- Foot of a robot's neck: joins the column that carries the head to the tower's top plate. Two a year.
- Everything is centred on the neck's axis.
- Below: a 6 mm plate with a 40 mm cable opening and four M4 threads on 92 mm.
- Above: the column's solid foot, about 34 mm square, with four M4 threads on 25 mm, screwed on from below before the neck goes on the tower.
- The head's cables rise through a rubber bush, 16 mm outside, that sits in this part and the foot.
- On the top plate, the nearest push button's collar begins 57 mm from the axis.
- A person may pull the screen with 30 N, 215 mm above the plate.

The pull gives 30 N x 0.215 m = 6.5 N m at the foot, and a flat disc can carry that. It is cut by laser from 3 mm 6061-T6 and tumbled; no machining follows.

At 105 mm across it surrounds the 92 mm screw circle and stays 4.5 mm clear of the nearest button. The outer screws lie in two rows 65 mm apart, so the pulled side sees 100 N, 15.5 mm from the column's foot. Over a strip 65 mm wide and 3 mm thick that is 16 MPa.

The inner four screws, on 25 mm, come from below. Their heads hang in the top plate's 40 mm opening, so the disc still lies flat. The 16 mm centre hole takes the cable bush.

There are eight 4.5 mm holes on the 92 mm circle, of which four are used, and a further eight on 66 mm.

The part in FreeCAD (millimetres):

```python
"""Neck flange."""

import math
import FreeCAD as App
import Part
from FreeCAD import Vector

CLEAR = {3: 3.4, 4: 4.5, 5: 5.5, 6: 6.6, 8: 9, 10: 11}  # ISO 273 medium clearance holes
WALL = 3  # stock angle, channel and most sheet
FLANGE_D, FLANGE_PCD, FLANGE_INNER_PCD, NECK_PORT = 105, 92, 66, 16
FOOT_PCD = 25


def ring(pcd, count=4, start=45):
    turns = [math.radians(start + 360 * k / count) for k in range(count)]
    return [Vector(pcd / 2 * math.cos(a), pcd / 2 * math.sin(a), 0) for a in turns]


def holes(d, depth, points):
    return [Part.makeCylinder(d / 2, depth, p) for p in points]


flange = Part.makeCylinder(FLANGE_D / 2, WALL)
flange = flange.cut(Part.makeCylinder(NECK_PORT / 2, WALL))
flange = flange.cut(holes(CLEAR[4], WALL, ring(FLANGE_PCD, 8) + ring(FLANGE_INNER_PCD, 8, 22.5) + ring(FOOT_PCD, start=0)))

result = flange
Part.show(result)
```
